The rear end of a throwable robot needs a closing piece that holds its carrying handle, rear camera and main switch. Build rate: 40 a year.

Datum: centre of the foam core's rear face, which is 150 wide and 72 high. Lids on the top and underside stop 24 ahead of it. Side covers, already in place 150 apart, flank the core and run to 2 behind it. Stay within 45 of the mid-plane, and within 5 behind the face.

- Handle: a soft bow with two legs, 10 wide and 20 high, at 58 each side on the mid-plane. A cross pin, 4 x 14, holds each leg. The bow is pulled with 150 N, backward or upward, 108 behind the datum. The foam has notches there, 18 wide and 24.5 deep.
- Camera: its case lies against the inside and needs a clear window of 68 x 31, centred 15.5 up.
- Switch: snaps into a 23 hole in a 2 mm panel, centred 19 down. The foam is cut away there, 34 wide. Its 26 bezel stands 2.2 proud of the panel and the raised end of its rocker 5.1; neither must be knocked on in a landing.

Sockets, a well and hollow flanges in one piece, 40 times a year, suit sintered PA12: it needs no mould and is tough enough for landings.

The cap is a channel, 149.4 x 26 x 81 mm, that slips over the core. At the core's full 150 mm it would have no play between the side covers; 149.4 mm leaves 0.3 mm a side. Walls are 2 mm. The flanges are hollow underneath and stand on the foam with a 2 mm rim, which saves weight.

The upward pull sets the sockets. Its lever to the middle of the sockets is 116 mm, so each leg brings 150 x 116 / 2 = 8700 N mm. Over a depth of 20 mm and a width of 10 mm the peak pressure is 6 x 8700 / (10 x 20²) = 13 MPa, against about 48 for PA12. A rib above and below ties each socket to both flanges. Cross holes of 4.2 mm take the pins.

The switch sits in a well 29 mm wide and 7 mm deep, so its bezel stays 4.8 mm below the face. The well's floor is the 2 mm panel that it snaps into. The raised end of the rocker sets the depth: a 5 mm well would shield the bezel, but leave that end 5.1 - 5 = 0.1 mm past the face, where a landing can knock it. At 7 mm it stays 7 - 5.1 = 1.9 mm below the face.

The model, in build123d:

```python
"""Tail cap. x runs across, y toward the tail and z up; the datum, the centre of the core's rear face, is at (0, 269, 0)."""

from build123d import *

REAR_X = 74.7  # half width, with 0.3 a side between the side covers
FOAM_Z = 36
WALL = 2
EDGE = 0.5  # broken edges and lead-ins
GLUE = 0.1  # a side, in a glued seat
FRAME_Y, TAIL_Y, FRAME_Z = 245, 271, 40.5
WINDOW_X, WINDOW_H, WINDOW_Z = 34, 31, -7.5
TAIL_CAMERA_Z = 8
HANDLE_X = 58
HANDLE_W = 10
HANDLE_T = 20
SOCKET_L = 20
SOCKET_ROOM = 18
DOWEL_D = 4
SWITCH_Z, WELL_D, WELL_DEPTH = -19, 29, 7  # the rocker's raised end stays below the face
SWITCH_HOLE = 23
SIDES = (-1, 1)


def block(x0, x1, y0, y1, z0, z1):
    """A box between limits, to add to or take from the part being built."""
    return Solid.make_box(x1 - x0, y1 - y0, z1 - z0, Plane((x0, y0, z0)))


def face_at(y):
    """A sketch plane across the body at y; its x and y are the body's x and z, and it extrudes toward the nose."""
    return Plane.XZ.offset(-y)


REAR_END = TAIL_Y - WALL

floor = TAIL_Y - WELL_DEPTH
with BuildPart() as cap:
    add(block(-REAR_X, REAR_X, FRAME_Y, TAIL_Y, -FRAME_Z, FRAME_Z))
    chamfer(cap.edges().filter_by(Axis.X), EDGE)
    add(block(-REAR_X, REAR_X, FRAME_Y, REAR_END, -FOAM_Z, FOAM_Z), mode=Mode.SUBTRACT)
    add(block(WALL - REAR_X, REAR_X - WALL, FRAME_Y + WALL, REAR_END, WALL - FRAME_Z, FRAME_Z - WALL), mode=Mode.SUBTRACT)
    with BuildSketch(face_at(REAR_END)):  # the handle's sockets, with ribs to both flanges
        with GridLocations(2 * HANDLE_X, 0, 2, 1):
            Rectangle(HANDLE_W + 2 * (GLUE + WALL), HANDLE_T + 2 * (GLUE + WALL))
            Rectangle(WALL, 2 * (FRAME_Z - WALL))
    extrude(amount=SOCKET_L)
    with BuildSketch(face_at(TAIL_Y)):
        with GridLocations(2 * HANDLE_X, 0, 2, 1):
            Rectangle(HANDLE_W + 2 * GLUE, HANDLE_T + 2 * GLUE)
    extrude(amount=SOCKET_L, mode=Mode.SUBTRACT)
    with Locations(*[Pos(s * HANDLE_X, TAIL_Y - SOCKET_L / 2, 0) * Rot(0, 90, 0) for s in SIDES]):
        Cylinder(DOWEL_D / 2 + GLUE, SOCKET_ROOM, mode=Mode.SUBTRACT)
    with BuildSketch(face_at(REAR_END)):  # well that shields the main switch
        with Locations((0, SWITCH_Z)):
            Circle(WELL_D / 2 + WALL)
    extrude(amount=WELL_DEPTH)
    with BuildSketch(face_at(TAIL_Y)):
        with Locations((0, SWITCH_Z)):
            Circle(WELL_D / 2)
        with Locations((0, TAIL_CAMERA_Z - WINDOW_Z)):
            Rectangle(2 * WINDOW_X, WINDOW_H)
    extrude(amount=WELL_DEPTH, mode=Mode.SUBTRACT)
    with BuildSketch(face_at(floor)):
        with Locations((0, SWITCH_Z)):
            Circle(SWITCH_HOLE / 2)
    extrude(amount=WALL, mode=Mode.SUBTRACT)

result = cap.part
```
